On a micro-mill this plate carries the spindle's clamp, a read head and a switch flag, and is screwed to the flat front of a moving carriage 80 mm wide. From the middle of its fixing pattern, the carriage has M3 threads 16 mm up and down and 35.5 mm to each side, with 3 mm pins at mid-height. The clamp's centre is 7.5 mm lower: M4 threads at ±12.5 mm in height and ±18 mm across, open only from behind, and 4 mm pins at ±18 mm. M3 screws hold the read head on the right edge, 8 mm above and 28 mm below the middle; M2 screws hold the flag on the left edge, 10 and 26 mm above. A jam pushes 700 N upward, 51 mm in front. A few spare threads are welcome. Five are needed a year.

Everything meets on this plate, so its thickness has to serve three screws at once. At 7 mm, the M3 threads in the edge keep 2 mm of metal on each side, and the M4 heads of the clamp sink 4.2 mm into the back, 0.2 mm below the surface, so that the plate lies flat on the carriage.

That leaves 2.8 mm under those heads. At 2.5 kN of preload the shear around a 7 mm head is 2500/(π x 7 x 2.8) = 41 MPa, which 6061-T6 bears easily. The jam's 36 N m adds about 470 N of pull on each lower screw, less than the preload.

The plate is milled to 145 x 80 mm. Its width equals the carriage's, which leaves both edges free for read head and flag. The carriage's pins slide into 3.02 mm holes, and the clamp's are pressed in. Nine spare threads stay free.

CAD program (FreeCAD, mm):

```python
"""Back plate, drawn lying on its back: on the machine x points up, y to the left and z (UP here) to the front.
The origin is the middle of the carriage's fixing pattern, on the plate's rear face."""

import FreeCAD as App
import Part
from FreeCAD import Vector

PITCH = {2: 0.4, 3: 0.5, 4: 0.7, 5: 0.8, 6: 1, 10: 1.5}
CLEAR = {2: 2.4, 3: 3.4, 4: 4.5, 5: 5.5, 6: 6.6}
COUNTERBORE = {3: 6.2, 4: 7.6, 5: 9.5, 6: 11}
DOWEL_D = 4
PRESS = 0.02


class Z:
    pose = 12


class READ_HEAD:  # 44 mm optical read head
    holes = 18


Z_HEAD = -16
CARRIAGE_W = 80


class BACK_PLATE:  # it hangs by drop below the carriage's middle: the travel ends with the cutter on the work plate
    x = (-86, 59)
    t = 7
    drop = 18
    screws = (16, 35.5)
    grip = 3.5
    pin = 3


SPARE_HOLES = {4: [(-35, y) for y in (-36, -27, 27, 36)], 3: [(x, y) for x in (-43, -23.5) for y in (-36, 36)], 2: [(55, 32)]}  # in the back plate, by thread


class CLAMP:
    screws = (12.5, 18)
    grip = 2.8
    at = -7.5


class FLAG:
    screw = 8


PLATE_POSE = Z.pose - BACK_PLATE.drop
UP = Vector(0, 0, 1)
DOWN = Vector(0, 0, -1)
NORTH = Vector(0, 1, 0)
SOUTH = Vector(0, -1, 0)


def corners(x, y):
    return [(i * x, j * y) for i in (-1, 1) for j in (-1, 1)]


def row(pitch, count):
    return [pitch * (k - (count - 1) / 2) for k in range(count)]


def level(points, z):
    return [(x, y, z) for x, y in points]


def drill(way, points, d, depth):
    """Holes into the face that looks along way."""
    return [Part.makeCylinder(d / 2, depth, Vector(*point), way * -1) for point in points]


def tap(way, points, m, reach):
    """Blind threads for screws that enter by reach."""
    return drill(way, points, m, reach + 4 * PITCH[m])


def counterbore(way, points, m, thickness, grip):
    """Holes for socket screws, with grip of metal under the heads."""
    return drill(way, points, CLEAR[m], thickness) + drill(way, points, COUNTERBORE[m], thickness - grip)


BACK_PINS = [(0, y) for y in row(2 * BACK_PLATE.screws[1], 2)]
CLAMP_SCREWS = [(CLAMP.at + x, y) for x, y in corners(*CLAMP.screws)]
CLAMP_DOWELS = [(CLAMP.at, y) for y in row(2 * CLAMP.screws[1], 2)]

t = BACK_PLATE.t
low, high = BACK_PLATE.x
plate = Part.makeBox(high - low, CARRIAGE_W, t, Vector(low, -CARRIAGE_W / 2, 0))

cuts = counterbore(UP, level(corners(*BACK_PLATE.screws), t), 3, t, BACK_PLATE.grip)
cuts += drill(UP, level(BACK_PINS, t), BACK_PLATE.pin + 0.02, t)
for m, holes in SPARE_HOLES.items():
    cuts += drill(UP, level(holes, t), m, t)
cuts += counterbore(DOWN, level(CLAMP_SCREWS, 0), 4, t, CLAMP.grip)
cuts += drill(UP, level(CLAMP_DOWELS, t), DOWEL_D - PRESS, t)
cuts += tap(SOUTH, [(Z_HEAD - PLATE_POSE + x, -CARRIAGE_W / 2, t / 2) for x in row(2 * READ_HEAD.holes, 2)], 3, 6)
cuts += tap(NORTH, [(BACK_PLATE.drop + x, CARRIAGE_W / 2, t / 2) for x in row(2 * FLAG.screw, 2)], 2, 5)

result = plate.cut(cuts).removeSplitter()
Part.show(result)
```
